An open drawer must not fall out, but a finger inside it must be able to release it. The catch is fixed behind the rail over the drawer; take that rail's lower rear edge as datum. The rail is 20 mm thick and at least 43 mm high.

At full stroke the front face of the drawer's 12 mm plywood back is 65 mm behind the datum. The back's top edge is 1.5 mm below it, and may rise 1.5 mm as the open drawer tips. A full drawer pulled at 0.5 m/s strikes with about 350 N toward the rail. Pushing the drawer in from the front must need no hand on the catch. A fixed strip stands 17 mm to one side of the catch's centreline. Six drawers to a dresser make 36,000 a year.

The catch must be stiff along the blow and soft upward. I mould it in acetal, which flexes repeatedly without cracking.

A sloping arm, 30 mm wide and 2.5 mm thick, runs from the rail to a notch 65 mm behind it. The notch face hangs 8 mm below the rail and so overlaps the drawer's back by 6.5 mm. The blow passes along the arm and butts on the rail, so the screws hardly feel it. A rib stiffens the arm from 26 mm onward and leaves only the root to bend. Lifting the notch 6.5 mm strains that root by about 0.8%.

The same slope lets an entering drawer lift the arm. Beyond the notch, a 6 mm lip rises 2 mm, so that a tipped back still finds its way under.

An upright flange takes two screws in slots open to the sides. The mould opens sideways, so the slots need no slides.

The part in CadQuery (millimetres):

```python
"""Stop. A ribbed catch that butts on the rail. At full stroke its sloped lip leads the drawer's back into the notch, and the back springs to take the blow;
a finger inside the open drawer presses it up to let the drawer out."""

import math

import cadquery as cq

MOULD_T = 32
PANEL_T = 15
RAIL_T = 20
DRAWER_RAIL_H = 43
PITCH = 208
BAY_H = PITCH - DRAWER_RAIL_H
CLEAR = 4
FRONT_SETBACK = 1
BOX_D = 311
BOX_H = 143
BOTTOM_T = 4
BOTTOM_Z = 16.5
FLOOR_Z = BOTTOM_Z + BOTTOM_T
BOX_TOP = FLOOR_Z + BOX_H
BUMPER_H = MOULD_T - FRONT_SETBACK - PANEL_T
STROKE = 210
LONG_DRAFT = 0.5
SHUT_Y = -BUMPER_H - RAIL_T / 2
STOP_W = 30
STOP_T = 2.5
STOP_H = 28
STOP_SCREWS = (-9, 9)
STOP_RISE = 6
STOP_DROP = 8
STOP_FLEX = 26
STOP_LIP = 6
STOP_LEAD = 2  # the lip's end stands higher than the strip lets the drawer's back rise
STOP_TIP = SHUT_Y - RAIL_T / 2 + BOX_D - STROKE

slope, lip = (STOP_RISE + STOP_DROP) / STOP_TIP, (BOX_TOP - BAY_H) / 2
root, rib, heel = [(y, STOP_RISE + STOP_T - slope * y) for y in (STOP_T, STOP_FLEX, STOP_TIP - STOP_T)]

points = [
    (0, STOP_RISE),
    (STOP_TIP, -STOP_DROP),
    (STOP_TIP, lip),
    (STOP_TIP + STOP_LIP, lip + STOP_LEAD),
    (STOP_TIP + STOP_LIP, lip + STOP_LEAD + STOP_T),
    (STOP_TIP, lip + STOP_T),
    (heel[0], lip + STOP_T),
    heel,
    root,
    (STOP_T, STOP_H),
    (0, STOP_H),
]
profile = cq.Wire.makePolygon([cq.Vector(0, y, z) for y, z in points], close=True)
corner = min(profile.Vertices(), key=lambda v: (v.Center() - cq.Vector(0, *root)).Length)
profile = profile.fillet2D(1.5, [corner])

# each half narrows from the middle to its side
draft = STOP_W / 2 * math.tan(math.radians(LONG_DRAFT))
side = profile.offset2D(-draft, "intersection")[0].moved(cq.Location(cq.Vector(STOP_W / 2, 0, 0)))
stop = cq.Workplane(obj=cq.Solid.makeLoft([profile, side], True)).mirror("YZ", union=True)

# the rib leaves only the root to bend
web = (
    cq.Workplane("YZ")
    .polyline([
        (rib[0], rib[1] - 1),
        (heel[0] + 1, heel[1] - 1),
        (heel[0] + 1, lip + 1),
        (STOP_TIP + STOP_LIP - 1, lip + STOP_LEAD + 1),
        (STOP_FLEX + 5, STOP_RISE + 1),
    ])
    .close()
    .extrude(STOP_T / 2, both=True)
)
stop = stop.union(web)

# the long edges where the rib meets the arm
stop = (
    stop.edges()
    .filter(
        lambda edge: edge.Length() > STOP_FLEX
        and abs(abs(edge.Center().x) - STOP_T / 2) < 0.01
        and edge.Center().z < 0
    )
    .fillet(STOP_T / 2)
)

# screw slots, open to each side
slots = (
    cq.Workplane("XZ")
    .pushPoints([(2 * x, DRAWER_RAIL_H / 2) for x in STOP_SCREWS])
    .slot2D(STOP_SCREWS[1] - STOP_SCREWS[0] + CLEAR, CLEAR)
    .extrude(-STOP_T)
)
result = stop.cut(slots)
```
